- Spacer on a hollow drive sleeve in a welding robot's forearm drive. It keeps a belt pulley off the sleeve's bearing.
- Datum: the bearing's face on the pulley's side.
- Sleeve: Ø60, turning at up to 2,750 rpm.
- Bearing 60 × 78 × 10: the inner ring's face reaches out to Ø65.8. Beyond that the outer ring stands still.
- Pulley: its hub's flat end, Ø74, must stand 4 mm from the datum. It is fixed to the sleeve by set screws.
- Only light axial force, from pushing the pulley on.
- Closed, dry belt room.
- Number a year: 400.

The collar must touch the turning inner ring and nothing that stands still. Its outside is therefore Ø65, inside the 65.8 mm that the ring's face offers, while the pulley's larger hub bears on it from the other side.

The bore is 60.1 mm. That slides over the sleeve by hand, and is close enough to keep the ring centred at 2,750 rpm. Between them remains a wall of 2.45 mm, plenty for a part that is only pushed lightly.

I turn it from 6061 aluminium tube, part it off and face it to the 4 mm length that places the pulley. All edges have 0.3 mm chamfers, so no burr holds it off the bearing or the pulley. It needs no finish in a closed, dry room.

The part in FreeCAD (millimetres):

```python
"""Sleeve collar."""

import FreeCAD as App
import Part
from FreeCAD import Vector

SLEEVE_BEARING_BORE = 60
CASE_FLOOR = -76
J4_PULLEYS = -72  # where their hubs end
FINE_EDGE = 0.3  # the chamfer of the collar's edges

# between the bearing's inner ring and the pulley
inner_radius = (SLEEVE_BEARING_BORE + 0.1) / 2
outer_radius = SLEEVE_BEARING_BORE / 2 + 2.5
height = J4_PULLEYS - CASE_FLOOR

collar = Part.makeCylinder(outer_radius, height).cut(Part.makeCylinder(inner_radius, height))
collar = collar.makeChamfer(FINE_EDGE, [e for e in collar.Edges if isinstance(e.Curve, Part.Circle)])

result = collar
Part.show(result)
```
